Design the plate that closes the free end of a small screw-driven slide. 300 a year.

Work from the screw's axis and the end face of the slide's base. The base is 80 mm wide and lies 17 to 37 mm below the axis, with M4 threads in its end at ±30 mm, 27 mm below. Two 12 mm guide rods, level with the screw at ±27.5 mm, stick out 7 mm. The screw's 8 mm journal sticks out 8 mm and carries a bearing of 16 mm diameter, sitting 1 to 6 mm past the end face; it must be able to move along as the screw warms.

The plate locates the rods against up to 120 N each. If the drive overruns, the slide's block strikes the inner face with 400 N. Welding dust settles everywhere, and a hand torch moves just above.

Rods and screw must stay parallel, so all three seats are bored from the inner face in one set-up. That calls for a milled plate; 6061 is light and machines cleanly.

It is 80 mm wide like the base and 53 mm high, from the base's underside to 16 mm above the axis. At 10 mm thick it takes the rods in blind holes 8 mm deep, leaving 1 mm beyond their ends.

The bearing's bore is 16 mm and 7 mm deep, so the 5 mm bearing has 1 mm each way to float. A 12 mm hole behind it clears the journal. Right through, it would let dust reach the bearing from outside, so it stops 9 mm deep, which leaves 1 mm of metal and 1 mm beyond the journal's end. Its floor is milled flat, as a drill's 2.2 mm point would break through. Dust can still come in round the screw at the inner face, so the screw's designer is asked for a sealed bearing of the same size, 688-2RS, 8 × 16 × 5 mm. Two M4 screws go into the base's end, with heads sunk in 4.5 mm counterbores. An overrun pushes at the axis and pries the plate about its lower edge, 10 mm below the screws: 400 × 37 / 10 / 2 = 740 N each, which M4 stands.

CAD program (CadQuery, mm):

```python
"""End plate."""

import cadquery as cq

SIDES = (-1, 1)
CLEAR = {3: 3.4, 4: 4.5, 5: 5.5, 6: 6.6, 8: 8.5}

DECK_Z = 121
SLIDE_Z = 166
SLIDE_W = 80
BASE_H = 20
END_T = 10
COVER_H = 8
BASE_Z0 = DECK_Z + COVER_H - SLIDE_Z
PORT_Y = 30
ROD_Y = 27.5
ROD_D = 12
ROD_SEAT = 8
FREE_BEARING = (8, 16, 5, 10.6, 11.1)
END_TOP = 16
SINK = 0.4

inner = cq.Workplane("YZ")
outer = cq.Workplane("YZ", origin=(END_T, 0, 0))

plate = (
    cq.Workplane("YZ", origin=(0, 0, BASE_Z0))
    .box(SLIDE_W, END_TOP - BASE_Z0, END_T, centered=(True, False, False))
    .edges("|X")
    .fillet(1)
)

# bearing and rod seats
plate = (
    plate.copyWorkplane(inner)
    .circle(FREE_BEARING[1] / 2)
    .cutBlind(7)
    .copyWorkplane(inner)
    .circle(12 / 2)
    .cutBlind(END_T - 1)  # closed at the outer face against dust
    .copyWorkplane(inner)
    .pushPoints([(s * ROD_Y, 0) for s in SIDES])
    .circle(ROD_D / 2)
    .cutBlind(ROD_SEAT)
)
plate = (
    plate.faces("<X")
    .edges(cq.selectors.BoxSelector((-1, -ROD_Y - 1, -1), (1, ROD_Y + 1, 1)))
    .chamfer(SINK)
)

# screw holes, with the heads sunk in the outer face
plate = (
    plate.copyWorkplane(outer)
    .pushPoints([(s * PORT_Y, BASE_Z0 + BASE_H / 2) for s in SIDES])
    .cboreHole(CLEAR[4], 7.5, 4.5)
)

result = plate
```
